A spring stay props up the lid of a parts washer. Its upper end is pinned to the lid's stiffener by this part.

Take the pin's axis as datum.
- The stiffener's flat face is 11 mm away, parallel to the pin. It is 0.76 mm steel, flat for 30 mm to each side. Two windows in it, one beside each ear, leave a strip 26 mm wide for this part, centred.
- The stay's head is 19.5 mm wide, centred, and swings about 9 degrees between lid shut and lid open. It lies nearly parallel to the stiffener.
- The pin is a 5 mm clevis pin, 28 mm long under its head, with a washer and a split pin.
- Force: up to 190 N along the stay.
- The lid is coated with this part in place, 0.07 mm a face.

We need 20,000 a year. It lives in damp, oily air.

Two ears and a foot are wanted, and a U folded from one strip gives all three. It comes off a progressive die in 1.21 mm DC01 and is spot-welded to the stiffener before coating.

Inside it is 20.4 mm wide, so the 19.5 mm head has 0.45 mm a side before paint. Outside it is 22.8 mm, which leaves room on the 28 mm pin for washer and split pin.

The force acts 11 mm off the stiffener and tries to tip the part with 190 x 11 = 2.1 N m. The foot is therefore 54 mm long, nearly the whole flat, which keeps the pull on the welds small.

The holes are 5.5 mm, so that the pin still enters after coating. The ears reach 7 mm past the pin's axis. Bearing stress is 95 N on 5 x 1.21 mm, 16 MPa.

CAD program (FreeCAD, mm):

```python
"""Lid bracket."""

import math
import FreeCAD as App
import Part
from FreeCAD import Vector

G18 = 1.21
PAINTED_HOLE = 5.5
LID_PIN_OFF = 11
EAR_R = 7
STAY_W = 19.5
SIDE_PLAY = 0.9
LUG_W, LUG_FROM, LUG_TO = STAY_W + 2 * G18 + SIDE_PLAY, -24, 30
# y, z and corner radius; at the foot the outline runs 1 mm past the outer face
LUG_CHEEK = [(LID_PIN_OFF + 1, LUG_TO, 0), (3, LUG_TO, 3), (-EAR_R, 5, 5), (-EAR_R, -5, 5), (3, LUG_FROM, 3), (LID_PIN_OFF + 1, LUG_FROM, 0)]


def rounded_face(corners):
    """Flat face from (point, radius) corners."""
    parts = []
    for i, (p, r) in enumerate(corners):
        if r == 0:
            parts.append((p, p, None))
            continue
        u = (corners[i - 1][0] - p).normalize()
        v = (corners[(i + 1) % len(corners)][0] - p).normalize()
        half = u.getAngle(v) / 2
        reach = r / math.tan(half)
        middle = p + (u + v).normalize() * (r / math.sin(half) - r)
        start, end = p + u * reach, p + v * reach
        parts.append((start, end, Part.Arc(start, middle, end).toShape()))
    edges = []
    for i, (start, end, arc) in enumerate(parts):
        edges.append(Part.LineSegment(parts[i - 1][1], start).toShape())
        if arc:
            edges.append(arc)
    return Part.Face(Part.Wire(edges))


def u_section(width, base, tip, t, z):
    """Folded sheet of thickness t, open towards -y, at height z."""
    x = width / 2
    inner, outer = t, 2 * t  # bend radii
    return rounded_face([
        (Vector(-x, tip, z), 0),
        (Vector(-x, base, z), outer),
        (Vector(x, base, z), outer),
        (Vector(x, tip, z), 0),
        (Vector(x - t, tip, z), 0),
        (Vector(x - t, base - t, z), inner),
        (Vector(-x + t, base - t, z), inner),
        (Vector(-x + t, tip, z), 0),
    ])


width = LUG_W
hole = PAINTED_HOLE

base = LID_PIN_OFF
tip = -EAR_R
channel = u_section(width, base, tip + (tip - base), G18, 2 * LUG_FROM)
channel = channel.extrude(Vector(0, 0, 2 * (LUG_TO - LUG_FROM)))

cheek = rounded_face([(Vector(-width, y, z), r) for y, z, r in LUG_CHEEK])
cheek = cheek.extrude(Vector(2 * width, 0, 0))
pin = Part.makeCylinder(hole / 2, 2 * width, Vector(-width, 0, 0), Vector(1, 0, 0))

result = channel.common(cheek).cut(pin)
Part.show(result)
```
